Three motor leads leave a drone's metal body over its milled rim, and this part keeps them off the edge. Datum: the floor of a notch in the rim, z = 0, with y = 0 at its middle.
- The wall is 3.2 mm thick. The notch is 44 mm wide; two tongues of the arm outside fill its ends, and leave a free gap of 24 mm between them.
- A 3 mm lid lies on the rim at z = 4, with an opening 16 mm wide above this part.
- The leads are 1.7 mm thick and lie side by side, 1.8 mm apart.
- An antenna lead, 1.1 mm thick, crosses the notch at y = 7.2, z = 0.8.
- Inside, a connector 11.6 mm wide stands 0.4 mm from the wall, centred on y = 0. On one of the body's four walls there is also a small cable socket at y = 13.5, with its top at z = 0.4.
- Outside, a removable arm covers the notch. With the arm off and the lid on, this part must stay in place.
- It drops in from above, without tools. 1,200 a year.

The lid can do the fastening. Two ears fill the notch to 11.8 mm either side of the middle and end at z = 3.9, just under the lid. Only the 11 mm wide centre rises through the lid's opening, to z = 6.6. Its top has a trough 6 mm wide at its floor and 1.2 mm deep, which keeps the three leads, 5.3 mm across, side by side.

With the arm off, nothing outside would hold it. So each ear has a lip, 2.6 mm wide, that reaches 1.2 mm below the notch's floor behind the wall. The lips start 8.4 mm from the middle, clear of the connector. The arm takes its tongues along, so the part can then slide up to 2.5 mm sideways, until its centre meets the edge of the lid's opening. Both ears stay under the lid, and the lips still clear the connector by 0.1 mm. But a lip's outer end, 11 mm from the middle, then comes to y = 13.5, and on the wall with the cable socket it can strike that socket, whose top is 1.6 mm above the lip's lower end. So the part as drawn doesn't stay in place. Its centre must become 15.6 mm wide above the ears, with the trough as it is: the lid's opening then leaves it 0.2 mm to either side, as the tongues do. Until that is changed, the part is pushed back to the middle before the arm goes on again.

It is printed in PETG, lying on its outer face; the lips' undersides slope at 45° and need no support. The body is 3 mm thick in the 3.2 mm wall. A groove 1.8 mm wide at y = 7.2 passes the antenna lead.

The part in build123d (millimetres):

```python
"""Wire guard. Lifts the motor's leads over the tube's rim. Its ears lie in the rim's notch, under the top plate, and their lips hook behind the wall."""

from build123d import *

CORE_WALL = 3.2
RIM_NOTCH_DEPTH = 4
TONGUE_GAP = 24
COAX_GROOVE = 1.8
COAX_ENTRY = (7.2, -2.2)
GUARD_W, GUARD_H, GUARD_DIP, GUARD_PLAY = 11, 2.6, 1.2, 0.2
GUARD_LIP, GUARD_LIP_W, GUARD_LIP_INSET = 1.2, 2.6, 0.8  # set in from the ear's end, clear of the cable socket at y = 13.5

ear, half, face = TONGUE_GAP / 2 - GUARD_PLAY, GUARD_W / 2, (CORE_WALL - GUARD_PLAY) / 2
foot, crest = RIM_NOTCH_DEPTH - GUARD_PLAY / 2, RIM_NOTCH_DEPTH + GUARD_H
root = -face - GUARD_PLAY
with BuildPart() as guard:
    with BuildSketch(Plane.YZ):
        with BuildLine():
            Polyline((0, 0), (ear, 0), (ear, foot), (half, foot), (half, crest), (half - 1, crest), (half - 2.5, crest - GUARD_DIP), (0, crest - GUARD_DIP))
            mirror(about=Plane.YZ)
        make_face()
        with Locations((COAX_ENTRY[0], 0)):
            RectangleRounded(COAX_GROOVE, 2 * COAX_GROOVE, 0.6, mode=Mode.SUBTRACT)
    extrude(amount=face, both=True)
    with BuildSketch([Plane.XZ.offset(side * (ear - GUARD_LIP_INSET - GUARD_LIP_W / 2)) for side in (-1, 1)]):
        Polygon((0, 0), (0, foot), (root - 1.5 * GUARD_LIP, foot), (root - 1.5 * GUARD_LIP, -GUARD_LIP), (root - GUARD_LIP, -GUARD_LIP), (root, 0), align=None)
    extrude(amount=GUARD_LIP_W / 2, both=True)

result = guard.part
```
